- Job: carries the front end of a trailing wheel arm on an indoor robot of up to 60 kg, and limits its swing.
- Datum: the top of the 5 mm steel chassis plate, which may be drilled as needed.
- Two level steel pins of 7.96 mm lie across the robot, 23 mm above the datum and 40 mm apart. The arm turns on the front one; the rear one stands in a 13 mm hole in the arm.
- The arm is 27.0 mm wide over its bush flanges. It reaches 11 mm below and 12 mm above the pin line, ends 12 mm ahead of the pivot and runs back to the axle, 140 mm behind it.
- It swings 3.6° each way.
- Worst load: 295 N up at the axle, 52 mm outboard of the arm's middle, with the arm on its stop.
- Dry rooms; 240 a year.

On the stop, the rear pin sees 295 × 140 / 40 = 1,030 N. A U-shaped block holds both pins at both ends, so neither is a cantilever.

I mill it from 6061 bar, 45 × 68 × 35 mm. Both pin holes are reamed through both cheeks in one set-up, which keeps the pins parallel. The 27.4 mm slot leaves 0.2 mm beside each bush flange. That makes the cheeks 8.8 mm thick and puts their middles 36.2 mm apart. The load's overhang adds 295 × 52 / 36.2 = 420 N to one cheek, where the pin presses with (515 + 420) / (8.8 × 8) = 13 MPa.

The floor is 8 mm thick. The arm's underside starts 4 mm above it and sinks 3.4 mm at the fork's rear end, 54 mm from the pivot, so 0.6 mm remains.

Four M5 threads in the floor, 16 × 52 mm apart, take screws from below the chassis. With the overhang, the worst-loaded screw sees at most about 900 N.

CAD program (FreeCAD, mm):

```python
"""Pivot fork."""

import FreeCAD as App
import Part
from FreeCAD import Vector

SIDES = (1, -1)  # both ways from the middle, along x or y


def grid(size):
    return [(i * size[0] / 2, j * size[1] / 2) for i in SIDES for j in SIDES]


PLATE = 5
NX = Vector(-1, 0, 0)
PZ = Vector(0, 0, 1)
CHASSIS_Z = 70
FLOOR_Z = CHASSIS_Z + PLATE
PIVOT_Z = 98
PIN_D = 8
STOP_ARM = 40
FORK, FORK_GAP, FORK_FLOOR, FORK_BOLTS = (45, 68, 35), 27.4, 8, (16, 52)


def drill(shape, holes):
    """Cuts a table of holes. Threads stand at their major diameter."""
    cutters = [Part.makeCylinder(d / 2, depth + 2, at - way, way) for at, way, d, depth in holes]
    return shape.cut(cutters)


# at, way, d, depth
FORK_HOLES = ([(Vector(*p, 0), PZ, 5, FORK_FLOOR) for p in grid(FORK_BOLTS)]
              + [(Vector(FORK[0] / 2, side * STOP_ARM / 2, PIVOT_Z - FLOOR_Z), NX, PIN_D, FORK[0]) for side in SIDES])

fork = Part.makeBox(*FORK, Vector(-FORK[0] / 2, -FORK[1] / 2, 0))
fork = fork.cut(Part.makeBox(FORK_GAP, *FORK[1:], Vector(-FORK_GAP / 2, -FORK[1] / 2, FORK_FLOOR)))
fork = drill(fork, FORK_HOLES)

result = fork.removeSplitter()
Part.show(result)
```
